Design the link between the shoulder and elbow joints of a robot arm.

- The joint castings' end faces are 436.1 mm apart on one axis, with Ø118 outsides that the link continues.
- Each casting enters the link with a spigot Ø108.9, 13.3 long, which carries an O-ring.
- Radial M4 threads lie 8.3 mm from each end face, evenly spaced: 32 at the shoulder, 20 at the elbow. The two joint axes are parallel, and the plane through them passes midway between two threads in each row.
- A rubber band, 10 mm wide and 0.8 thick, covers the countersunk heads from 3.4 to 13.4 mm and ends flush.
- Bending in an emergency stop: about 520 N m at the shoulder end.
- A wire bundle runs through the inside.
- Every gram loads the shoulder motor, which has little to spare.
- Coolant mist outside; 1,000 a year.

A round link of constant outside diameter is a simple extrusion, so I start from 6061-T6 tube, Ø118 with a 5 mm wall. Only the ends need a lathe and a drill.

The ends set that wall. Each is bored to Ø109, 13.5 mm deep, for the spigot, and the band's groove takes 0.8 mm from outside. That leaves 3.7 mm, and the countersinks go 2.4 mm into it. Across the row of 32 holes about 590 mm² remain, which 520 N m stresses to some 32 MPa. Strength is no problem.

Away from the screws the wall can be thinner. Behind each spigot seat I bore it to 2.5 mm, with 6 mm ramps, ending 140 mm from the face. That saves about half a kilogram, and the middle stays as extruded. The countersinks sit 8.4 mm from the end, 0.1 mm beyond the threads, so tightening draws the tube against the castings. A 0.5 mm lead-in lets the O-ring enter.

CAD program (FreeCAD, mm):

```python
"""Upper arm tube."""

import math
import FreeCAD as App
import Part
from FreeCAD import Vector


class Sizes:
    """A set of named sizes."""


UPPER_ARM = 636.1
LEAD_IN = 0.5
CLEAR = {3: 3.4, 4: 4.5, 5: 5.5}
SUNK = 0.1  # countersunk heads lie this far under the band
DRAW = 0.1  # a countersink lies this much further from the seam than its thread, so the heads' cones wedge the end faces together


class ARM_SEAM(Sizes):
    r = 59
    ring = 3.4
    band = 10
    rubber = 0.8
    spigot = 54.5
    screw = (4, 10)
    screws = 20


class ROOT_SEAM(ARM_SEAM):
    screws = 32


BAND_LIP = 0.6
for s in (ROOT_SEAM, ARM_SEAM):
    s.band_top = s.ring + s.band
    s.skirt = s.band_top + BAND_LIP
    s.depth = s.skirt - 0.5
    s.row = s.ring + s.band / 2 - DRAW


class SHOULDER_HOUSING(Sizes):
    reach = 124


class ELBOW_HOUSING(Sizes):
    reach = 76


TUBE_WALL = 5


class RELIEF(Sizes):  # both ends of a link tube are bored thinner behind the spigot
    wall = 2.5
    start = 6
    ramp = 6
    depth = 140


UPPER_TUBE = UPPER_ARM - SHOULDER_HOUSING.reach - ELBOW_HOUSING.reach


def spaced(count):
    """Even angles that straddle zero."""
    return [(k + 0.5) * 360 / count for k in range(count)]


def chamfered(points):
    """A line of points; a third number breaks that corner by so much."""
    out = []
    for k, (x, y, *size) in enumerate(points):
        for other in (points[k - 1], points[(k + 1) % len(points)]) if size else ():
            share = size[0] / math.dist((x, y), other[:2])
            out.append((x + (other[0] - x) * share, y + (other[1] - y) * share))
        if not size:
            out.append((x, y))
    return out


def half_section(points):
    """A face to revolve about z, from (radius, height) points."""
    corners = [Vector(r, 0, z) for r, z in chamfered(points)]
    return Part.Face(Part.makePolygon(corners + corners[:1]))


def countersink(s):
    return 2.24 * s.screw[0] + 2 * (SUNK + DRAW)


def seam_holes(s, z):
    """Countersunk radial holes in the floor of a band's groove."""
    r, mouth = CLEAR[s.screw[0]] / 2, countersink(s) / 2
    section = half_section([(0, 0.1), (mouth + 0.1, 0.1), (r, r - mouth), (r, s.spigot - s.r), (0, s.spigot - s.r)])
    tool = section.revolve(Vector(0, 0, 0), Vector(0, 0, 1), 360)
    tool.rotate(Vector(0, 0, 0), Vector(0, 1, 0), 90)
    tool.translate(Vector(s.r - s.rubber, 0, z))
    return [tool.rotated(Vector(0, 0, 0), Vector(0, 0, 1), a) for a in spaced(s.screws)]


def band_groove(s):
    return [(s.r, s.ring), (s.r - s.rubber, s.ring), (s.r - s.rubber, s.band_top), (s.r, s.band_top)]


def relief(s):
    bore, thin, start = s.r - TUBE_WALL, s.r - RELIEF.wall, s.depth + RELIEF.start
    return [(bore, start), (thin, start + RELIEF.ramp), (thin, RELIEF.depth - RELIEF.ramp), (bore, RELIEF.depth)]


def tube_end(s):
    return [*reversed(relief(s)), (s.r - TUBE_WALL, s.depth), (s.spigot, s.depth), (s.spigot, 0, LEAD_IN), (s.r, 0, 0.3), *band_groove(s)]


root = ROOT_SEAM
tip = ARM_SEAM
length = UPPER_TUBE

profile = half_section(tube_end(root) + [(r, length - z, *c) for r, z, *c in reversed(tube_end(tip))])
tube = profile.revolve(Vector(0, 0, 0), Vector(0, 0, 1), 360)
holes = seam_holes(root, root.row + DRAW) + seam_holes(tip, length - tip.row - DRAW)

result = tube.cut(holes)
Part.show(result)
```
